A cast cover closes the rear of a servo motor. The joint between cover and shield needs a seal, 3,000 a year.

1. The cover's rim is 96 mm square outside, with 11 mm corner radii.
2. The shield has a round pilot, 86.6 mm across, centred in that square. The seal goes over it.
3. Four screws sit on a 104 mm circle, on the diagonals. Each passes through a steel stop ring, 8 mm outside, which holds the faces 1.2 mm apart.
4. The joint reaches 120 °C and meets oil mist and dust. It must reach IP65.
5. The cover comes off for service.

At 120 °C with oil about, FKM keeps its spring where nitrile rubber would harden. The joint is flat and the stops already fix its gap, so a piece cut from sheet on a steel-rule die is enough.

Sheet 1.5 mm thick is pressed to 1.2 mm, a squeeze of 20%. The stops take the rest of the screw force, so tightening harder does not crush the rubber.

The outline follows the cover. An 87 mm opening clears the pilot by 0.2 mm all round and leaves a 4.5 mm band at the middle of each side, its narrowest place. Four 8 mm holes fit the stop rings and keep them in place while the cover goes on. They too leave about 4.5 mm of rubber towards the large opening.

The model, in CadQuery:

```python
"""Cover gasket."""

import cadquery as cq

DIAGONAL = 45
COVER = 96
COVER_CORNER = 11
COVER_CIRCLE = 104
COVER_PILOT_D = 86.6
COVER_PLAY = 0.4
GASKET_T = 1.5
SHIM_D = 8

gasket = (
    cq.Workplane("XY")
    .box(COVER, COVER, GASKET_T, centered=(True, True, False))
    .edges("|Z")
    .fillet(COVER_CORNER)
    .faces(">Z")
    .workplane(origin=(0, 0, GASKET_T))
    .hole(COVER_PILOT_D + COVER_PLAY)
    .faces(">Z")
    .workplane(origin=(0, 0, GASKET_T))
    .polarArray(COVER_CIRCLE / 2, DIAGONAL, 360, 4)
    .hole(SHIM_D)
)

result = gasket
```
